We need 300 pistons a year for the cylinders that tilt the head's body and close its grapple. The barrel is honed to 50 mm.

The rod ends in a 33 mm long stub with an M16 × 2 thread. Next to the rod's shoulder, which is 28 mm across, the stub is smooth and carries a 16 × 2 mm O-ring. The piston is screwed on over that ring and must seal on it.

Outside, it carries a polyurethane seal, 50 × 42 × 6 mm, and a guide strip, 50 × 47 × 8 mm. At each end of the stroke the piston touches the cap or the gland. A 6 mm oil port is then centred 6 mm from the touching face, and oil must still get in.

The worst push on the rod is 51 kN and the worst pull 31 kN. The piston must not unscrew in service.

Ductile iron turns cleanly and is strong enough here. The 31 kN pull comes at 250 bar, and that oil also creeps under the rod's shoulder as far as the O-ring. It then presses on all of the piston outside the 16 mm stub, 1762 mm², so the thread carries 44 kN. The 27 mm of M16 thread in engagement shears roughly 700 mm², which is 63 MPa. The 51 kN push on the rod's shoulder gives 175 MPa.

The piston is 34 mm long and 49.4 mm across, so the guide strip touches the barrel and the iron does not. Both ends are stepped down to 44 mm over 6 mm. That leaves a 3 mm ring of room, so oil enters from the port even at the end of the stroke.

The O-ring's pocket is 19.2 mm wide, which squeezes the 2 mm cord by 20%. Its mouth opens to 20.3 mm at 20° and slides over the 20 mm ring without cutting it.

An M6 set screw locks the thread. It sits under the guide strip, so it cannot drop out. Two 5 mm holes in the rear face take a pin spanner.

The part in build123d (millimetres):

```python
"""Medium piston."""

from collections import namedtuple
from functools import cache
from math import radians, tan
from build123d import *

UP = (0, 0, 1)
DOWN = (0, 0, -1)
FAR = (0, 1, 0)
Thread = namedtuple("Thread", "d pitch")
G38 = Thread(16.66, 1.337)
Ram = namedtuple("Ram", "bore tube rod stroke shut pin bush bush_length eye neck gland_thread rod_thread port")
MEDIUM = Ram(50, 60, 30, 122, 289, 25, 30, 30, 27, 34, 55, 16, G38)
PISTON_L, PISTON_STEP, PISTON_THREAD_L, GUIDE_GROOVE, SEAL_GROOVE = 34, 6, 28, (8, 16), (18, 24)
SPIGOT_GROOVE = (1.6, 2.2)
SET_SCREW = 6
SPIGOT_LEAD, SPIGOT_LEAD_ANGLE = 1.5, 20  # ISO 3601-2 lead-in ahead of that groove; its mouth is wider than the free ring
SPIGOT_FLOOR = PISTON_L - SPIGOT_LEAD - SPIGOT_GROOVE[1]
SPANNER_HOLE = 5
SPANNER_DEPTH = 4


def turned(*profile):
    """A piece of revolution from (diameter, z) corners."""
    with BuildPart() as part:
        with BuildSketch(Plane.XZ):
            Polygon(*[(d / 2, z) for d, z in profile], align=None)
        revolve(axis=Axis.Z)
    return part.part


def groove(d, root, span):
    return [(d, span[0]), (root, span[0]), (root, span[1]), (d, span[1])]


def drill(start, way, d, depth, point=False):
    """A hole from a point on the surface; with the drill's 118 degree point if it is blind."""
    with Locations(Plane(origin=start, z_dir=way)):
        Cylinder(d / 2, depth, align=(Align.CENTER, Align.CENTER, Align.MIN), mode=Mode.SUBTRACT)
        if point:
            with Locations((0, 0, depth)):
                Cone(d / 2, 0, d / 2 / tan(radians(59)), align=(Align.CENTER, Align.CENTER, Align.MIN), mode=Mode.SUBTRACT)


def spanner_holes(radius, z):
    return [(side * radius, 0, z) for side in (-1, 1)]


def spanner_grip(spots, way=DOWN):
    for at in spots:
        drill(at, way, SPANNER_HOLE, SPANNER_DEPTH, point=True)


def piston_grip(ram):
    return spanner_holes((ram.bore + ram.rod_thread - 6) / 4, 0)


def ram_piston(ram):
    """Screws onto the rod, and its cone slides over the O-ring that waits on the rod's neck; a set screw under the guide ring locks it."""
    d, step, thread = ram.bore - 0.6, ram.bore - 6, ram.rod_thread
    pocket = thread + 2 * SPIGOT_GROOVE[0]
    mouth = pocket + 2 * SPIGOT_LEAD * tan(radians(SPIGOT_LEAD_ANGLE))
    with BuildPart() as part:
        add(turned((step, 0), *groove(step, d, (PISTON_STEP, PISTON_L - PISTON_STEP))[:2], *groove(d, ram.bore - 3, GUIDE_GROOVE),
                   *groove(d, ram.bore - 8, SEAL_GROOVE), (d, PISTON_L - PISTON_STEP), (step, PISTON_L - PISTON_STEP), (step, PISTON_L),
                   (mouth, PISTON_L), (pocket, PISTON_L - SPIGOT_LEAD), (pocket, SPIGOT_FLOOR), (thread + 0.1, SPIGOT_FLOOR),
                   (thread + 0.1, PISTON_THREAD_L), (thread, PISTON_THREAD_L), (thread, 0)))
        drill((0, -d / 2, sum(GUIDE_GROOVE) / 2), FAR, SET_SCREW, d / 2)
        spanner_grip(piston_grip(ram), UP)
    return part.part


@cache
def make_medium_piston(): return ram_piston(MEDIUM)


result = make_medium_piston()
```
